Two of a quadcopter's four rotors turn counter-clockwise seen from above, so 200 of these are needed a year. Each must lift 4.7 N in air at 200 °C at about 11,500 rpm, on a motor rated at 0.12 N m, and bear 13 N of thrust; the motor runs at up to 16,300 rpm unloaded. It sits on a 13 mm round face with a 5 mm stud, threaded from 6 mm above the face, and is clamped by a nut with an 18 mm flange. Two 2 mm pins, 9.2 mm apart across the stud, stand 2.5 mm out of the face to drive it. The nearest wall is 102 mm from the axis, and the motor pod's roof 14 mm below the face.

At 200 °C common propeller plastics soften, while PPS with 40% glass still carries load. It is injection moulded in one piece, since the twisted blades would be slow to mill 200 times a year.

The diameter is 190 mm, which leaves 7 mm to the wall. The blades twist from 34° near the root to 14° at the tip, for a pitch of about 145 mm. They are widest, 22 mm in plan, at 42 mm radius, and thin from about 4 mm at the root to 1.3 mm at the tip, measured along the axis. Measured the same way, the edges are 0.8 mm thick, so that the stiff melt fills them.

The hub is 17 mm across and 8 mm high, tapered both ways from its middle for the mould. Two tapered holes take the drive pins, and four cores from below keep the thick hub from sinking.

CAD program (CadQuery, mm):

```python
"""Propeller CCW. The origin is the middle of the hub; the face that it sits on lies at z = -4."""

import math
import cadquery as cq

STUD_D = 5
HUB_D, HUB_H, HUB_CORES = 17, 8, (5.3, 2.8)
DOG_D = 2
DOG_PITCH = 9.2
BLADE = [(7, 8.4, 28, 4.1), (14, 13, 33, 3.4), (26, 19, 34, 2.7), (42, 22, 27, 2.3), (60, 21, 21, 2), (78, 17, 16.5, 1.8), (90, 11, 14.5, 1.5), (95, 5, 14, 1.3)]  # radius, width in plan, angle, thickness: 190 x 145 pitch
BLADE_EDGE = 0.8  # the thinnest edge that fills


def grid(width, length, x=0, y=0):
    return [(x + sx * width / 2, y + sy * length / 2) for sx in (-1, 1) for sy in (-1, 1)]


def half_section(points):
    """The sketch of a round piece: (diameter, z) points."""
    return cq.Workplane("XZ").polyline([(d / 2, z) for d, z in points]).close()


def blade_edges(width, angle):
    """Leading and trailing edge of a blade's section, as (y, z)."""
    rise = math.tan(math.radians(angle))
    return (0.45 * width, 0.45 * width * rise), (-0.55 * width, -0.55 * width * rise)


def blade_section(radius, width, angle, thickness):
    (y0, z0), (y1, z1) = blade_edges(width, angle)
    land = BLADE_EDGE / 2
    return (
        cq.Workplane("YZ")
        .workplane(offset=radius)
        .spline([(y0, z0 + land), (0.1 * width, 0.1 / 0.45 * z0 + thickness - BLADE_EDGE), (y1, z1 + land)])
        .lineTo(y1, z1 - land)
        .spline([(y1, z1 - land), (0, -BLADE_EDGE), (y0, z0 - land)])
        .close()
        .val()
    )


def make_propeller_ccw():
    blade = cq.Workplane(obj=cq.Solid.makeLoft([blade_section(*section) for section in BLADE]))
    propeller = half_section(
        [(STUD_D + 0.1, -HUB_H / 2), (HUB_D - 0.2, -HUB_H / 2), (HUB_D, 0), (HUB_D - 0.2, HUB_H / 2), (STUD_D + 0.1, HUB_H / 2)]
    ).revolve(360, (0, 0, 0), (0, 1, 0))
    for turn in (0, 180):
        propeller = propeller.union(blade.rotate((0, 0, 0), (0, 0, 1), turn))

    underside = cq.Workplane("XY", origin=(0, 0, -HUB_H / 2))
    core = cq.Solid.makeCone(HUB_CORES[1] / 2, HUB_CORES[1] / 2 - 0.1, HUB_H - 2)
    dog = cq.Solid.makeCone(DOG_D / 2 + 0.15, DOG_D / 2 + 0.05, HUB_H - 2)
    cores = underside.pushPoints(grid(HUB_CORES[0] * math.sqrt(3), HUB_CORES[0])).eachpoint(lambda loc: core.moved(loc))
    dogs = underside.rarray(1, DOG_PITCH, 1, 2).eachpoint(lambda loc: dog.moved(loc))
    propeller = propeller.cut(cores)  # cored from below
    return propeller.cut(dogs)  # for the drive pins


result = make_propeller_ccw()
```
